- Job: takes the wrist-bend drive of a robot from a mitre gear at 90° and passes it to a reducer.
- Datum: the crossing point of the two axes; distances run back along this gear's axis.
- Mating gear: 22 teeth, module 3.5, face 13 mm, same speed.
- Bearing: double-row angular contact, 45 x 58 x 10, at 46 to 56 mm, in a cup whose lip stops the outer ring at the back. The cup's front face is at 43, and a snap ring with a 54.6 mm opening lies just ahead of the bearing.
- Reducer input: internal spline, module 1, 18 teeth, at 59 to 93 mm. It must receive torque only.
- Room for the head: 92 mm across.
- 17 N m, 41 at peak; 2,400 rpm, in grease.
- Flanks can't be ground after hardening. 4,000 a year.

Both gears of a mitre pair share their teeth, so this one also has 22 of module 3.5, milled in 42CrMo4 that is tempered beforehand.

Straight mitre teeth always push the gear away from the crossing point, here with about 0.3 kN. A 49 mm shoulder behind the head passes that push to the bearing's inner ring and fits through the snap ring. With the thrust always one way, a press fit on 45 mm is enough and no nut is needed.

Behind the bearing the piece narrows to a 15 mm neck, 21 mm long, where the hob runs out. At 41 N m the neck sees 62 MPa. The external spline then engages the reducer over 12.5 mm. The short engagement and slim neck keep side loads out of the reducer's input.

The nose has a 14 mm recess.

The model, in CadQuery:

```python
"""J5 driven mitre."""

import math
import cadquery as cq

BEARING_FIT = 0.012
LEAD_IN = 0.5


def polar(radius, angle):
    return radius * math.cos(math.radians(angle)), radius * math.sin(math.radians(angle))


def even(count, first=0):
    return tuple(first + 360 * k / count for k in range(count))


def spun(profile):
    """A profile of (radius, z) corners revolved about the z axis."""
    return cq.Workplane("XZ").polyline(profile).close().revolve(360, (0, 0, 0), (0, 1, 0))


def broken(profile):
    """The anticlockwise profile with its square outer corners chamfered."""
    out = []
    for before, here, after in zip(profile[-1:] + profile, profile, profile[1:] + profile[:1]):
        a, b = cq.Vector(here) - cq.Vector(before), cq.Vector(after) - cq.Vector(here)
        if here[0] and min(a.Length, b.Length) > 2.2 * LEAD_IN and a.normalized().cross(b.normalized()).z > 0.999 and abs(a.x * a.y) < 1e-6:
            out += [(cq.Vector(here) - a.normalized() * LEAD_IN).toTuple()[:2], (cq.Vector(here) + b.normalized() * LEAD_IN).toTuple()[:2]]
        else:
            out.append(here)
    return out


J5_MITRE = (3.5, 22, 13)
INPUT_SPLINE = (1, 18)  # from each driven mitre into its reducer
BACKLASH = 0.02  # modules, off each gear's teeth
J5_BEARING_CUP = ((45, 58, 10), 43, 90)  # bearing, start, spline_end
SNAP_LAND = 3


def tube(inside, outside, start, end):
    return [(inside / 2, start), (outside / 2, start), (outside / 2, end), (inside / 2, end)]


PRESSURE_ANGLE = math.radians(20)


def half_gap(module, teeth, radius):
    """Half the angle between two involute flanks, in degrees."""
    involute = lambda angle: math.tan(angle) - angle
    base = module * teeth / 2 * math.cos(PRESSURE_ANGLE)
    return math.degrees((math.pi / 2 + BACKLASH) / teeth - involute(PRESSURE_ANGLE) + involute(math.acos(min(base / radius, 1))))


def spur_flank(gear, side):
    """Points from root to tip on one side of a gap on +x."""
    module, teeth = gear
    radii = [module * (teeth / 2 + height) for height in (-1.25, -0.85, 0, 1.15)]
    return [polar(radius, side * half_gap(*gear, radius)) for radius in radii]


def spur_teeth(body, gear, start, end):
    """Cuts the gaps; a gear has a tooth on +x."""
    teeth = gear[1]
    left, right = (spur_flank(gear, side) for side in (-1, 1))
    gap = (
        cq.Workplane("XY", origin=(0, 0, start))
        .moveTo(*right[0])
        .lineTo(*left[0])
        .lineTo(*left[1])
        .threePointArc(left[2], left[3])
        .lineTo(*right[3])
        .threePointArc(right[2], right[1])
        .close()
        .extrude(end - start)
    )
    for angle in even(teeth, 180 / teeth):
        body = body.cut(gap.rotate((0, 0, 0), (0, 0, 1), angle))
    return body


def cone_length(mitre):
    return mitre[0] * mitre[1] / math.sqrt(2)


def on_cone(along, above):
    return (along + above) / math.sqrt(2), (along - above) / math.sqrt(2)


def mitre_profile(mitre, outside):
    """A mitre gear's head, with steps (diameter, end) behind it."""
    module, _, face = mitre
    heel = cone_length(mitre)
    toe = heel - face
    head = [on_cone(toe, -1.2 * module * toe / heel - 0.5), on_cone(toe, module * toe / heel), on_cone(heel, module), on_cone(heel, -1.2 * module - 1)]
    side = lambda start, steps: [(d / 2, z) for (d, end), begin in zip(steps, [start, *(end for _, end in steps)]) for z in (begin, end)]
    inside = [(14, math.ceil(head[0][1]) + 2), (0, outside[-1][1])]
    return broken(head + side(head[-1][1], outside) + side(head[0][1], inside)[::-1])


def mitre_flank(mitre):
    """Root, pitch point and tip of the flank on the +y side of a gap on +x, at the heel."""
    module, teeth, _ = mitre
    heel = cone_length(mitre)
    points = [polar(radius, half_gap(module, teeth * math.sqrt(2), radius)) for radius in (heel - 1.2 * module, heel, heel + 1.15 * module)]
    return [cq.Vector(on_cone(heel, out - heel)[0], side, on_cone(heel, out - heel)[1]) for out, side in points]


def mitre_teeth(body, mitre):
    flank = mitre_flank(mitre)
    sections = []
    for size in (0.55, 1.1):
        left, right = ([cq.Vector(p.x, side * p.y, p.z) * size for p in flank] for side in (1, -1))
        sections.append(
            cq.Wire.assembleEdges(
                [
                    cq.Edge.makeThreePointArc(*left),
                    cq.Edge.makeLine(left[2], right[2]),
                    cq.Edge.makeThreePointArc(*right[::-1]),
                    cq.Edge.makeLine(right[0], left[0]),
                ]
            )
        )
    gap = cq.Workplane(obj=cq.Solid.makeLoft(sections, True))
    for angle in even(mitre[1], 180 / mitre[1]):
        body = body.cut(gap.rotate((0, 0, 0), (0, 0, 1), angle))
    return body


def tip(gear):
    return gear[0] * (gear[1] + 2)


HOB_D = 42


def driven_neck(cup):
    """The hob's run-out behind a driven mitre's bearing."""
    bearing, cup_start, _ = cup
    start = cup_start + SNAP_LAND + bearing[2] + LEAD_IN
    neck = tip(INPUT_SPLINE) - 5 * INPUT_SPLINE[0]
    rise = (bearing[0] - neck) / 2
    return neck, start, start + math.ceil(math.sqrt(rise * (HOB_D - rise)))


def driven_profile(mitre, cup):
    (d, outside, _), start, spline_end = cup
    return mitre_profile(mitre, [(d + round(0.3 * (outside - d)), start + SNAP_LAND), (d + BEARING_FIT, driven_neck(cup)[1]), (tip(INPUT_SPLINE), spline_end)])


mitre = J5_MITRE
cup = J5_BEARING_CUP

neck, *walls = driven_neck(cup)
gear = spun(driven_profile(mitre, cup))
gear = mitre_teeth(gear, mitre)
gear = gear.cut(spun(tube(neck, tip(INPUT_SPLINE) + 2, *walls)))
gear = spur_teeth(gear, INPUT_SPLINE, walls[1], cup[2])

result = gear
```
